A robot's body hangs in sewer shafts, with its slewing motor and air lines between two level plates 362 mm apart. This part shields the front half; a second shell meets it on the body's middle plane. Four upright hexagon posts, 13 mm across flats, stand at ±45 mm both ways from the axis. The front two have M4 cross threads 94 and 294 mm above the lower plate. Outside them, on the diagonals, leg cylinders come within 80 mm of the axis, and the legs' hip lugs, which hang 37 mm down from the upper plate, within 76 mm. Camera screws come through the upper plate 73 mm in front of the axis and 73 mm to each side of it, with 15 mm washers and nuts below. Three 4 mm lines for each of two legs leave at the sides, 146 to 178 mm up. A fitter must reach in from the front to plug in lines after assembly. The motor is itself watertight, so the shell need only stop knocks and coarse dirt. The yearly need is 150.

The shell must clear the posts inside and the leg cylinders, hip lugs and camera screws outside, so it follows half an octagon: flats 65 mm from the axis and diagonals at 71 mm. The lugs clear the diagonals by 4.7 mm, but the camera screws' washers clear the flats by only 0.5 mm, so they are pushed outward before their nuts are tightened. The diagonals lie against the posts' flats, where four M4 screws hold them.

One 1.2 mm sheet of 5052-H32 with four 45° bends makes this shape, and the bends stiffen it. It is 361.5 mm high, so it slips between plates 362 mm apart. It stops 0.3 mm short of the middle plane, so that the two halves never fight.

The front flat is 72 mm wide between bends. A 58 x 278 mm window fills most of it and gives access over much of the height. Four holes beside its ends take pressed-in M4 nuts for a cover.

Each side flat has three 8 mm holes, 16 mm apart, for rubber grommets round the legs' lines.

CAD program (CadQuery, mm):

```python
"""Front hull."""

import math
import cadquery as cq

CLEAR = {3: 3.4, 4: 4.5, 5: 5.5, 6: 6.6, 8: 9, 10: 11}
CLINCH_HOLE = {4: 5.4, 5: 6.4, 6: 8.7}

SKIN = 1.2
LAMINATE = 10
FLOOR_Z = 586
CROWN_Z = 958
KEEL_TOP = FLOOR_Z + LAMINATE
POST_FLATS = 13
POST_AT = 45
HULL_FLAT, HULL_DIAGONAL = 65, POST_AT * math.sqrt(2) + POST_FLATS / 2 + SKIN
HULL_SCREW_Z = (690, 890)
HULL_PORT_Z = (742, 758, 774)
HULL_PORT_Y = 24
GROMMET = (4, 8, 12)  # for the legs' air lines and sensors
HATCH_Z = 763
HATCH_SIZE = (58, 278)
HATCH_SCREWS = (18, 149)
HEIGHT = CROWN_Z - KEEL_TOP - 0.5


def inner_radius(t):
    return 1.5 if t <= 1.5 else t if t < 3 else 4


def octagon(across, diagonal):
    c = diagonal * math.sqrt(2) - across
    return [(across, c), (c, across), (-c, across), (-across, c), (-across, -c), (-c, -across), (c, -across), (across, -c)]


def half_hull():
    hull = (
        cq.Workplane("XY")
        .polyline(octagon(HULL_FLAT, HULL_DIAGONAL))
        .close()
        .extrude(HEIGHT)
        .edges("|Z")
        .fillet(inner_radius(SKIN) + SKIN)
        .faces("|Z")
        .shell(-SKIN)
    )
    front = cq.Workplane("XY", origin=(0, 0.3, 0)).box(
        4 * HULL_FLAT, 2 * HULL_FLAT, 4 * HEIGHT, centered=(True, False, True)
    )
    hull = hull.intersect(front)

    for turn in (45, 135):
        a = math.radians(turn)
        screws = (
            cq.Workplane(cq.Plane(origin=(0, 0, 0), xDir=(0, 0, 1), normal=(math.cos(a), math.sin(a), 0)))
            .pushPoints([(z - KEEL_TOP, 0) for z in HULL_SCREW_Z])
            .circle(CLEAR[4] / 2)
            .extrude(HULL_DIAGONAL + 4)
        )
        hull = hull.cut(screws)

    ports = (
        cq.Workplane("YZ")
        .pushPoints([(HULL_PORT_Y, z - KEEL_TOP) for z in HULL_PORT_Z])
        .circle(GROMMET[1] / 2)
        .extrude(HULL_FLAT + 4, both=True)
    )
    return hull.cut(ports)


hatch = cq.Workplane("XZ", origin=(0, 0, HATCH_Z - KEEL_TOP))
window = hatch.rect(*HATCH_SIZE).extrude(-(HULL_FLAT + 4)).edges("|Y").fillet(10)
hatch_screws = (
    hatch.rarray(2 * HATCH_SCREWS[0], 2 * HATCH_SCREWS[1], 2, 2)
    .circle(CLINCH_HOLE[4] / 2)
    .extrude(-(HULL_FLAT + 4))
)

result = half_hull().cut(window).cut(hatch_screws)
```
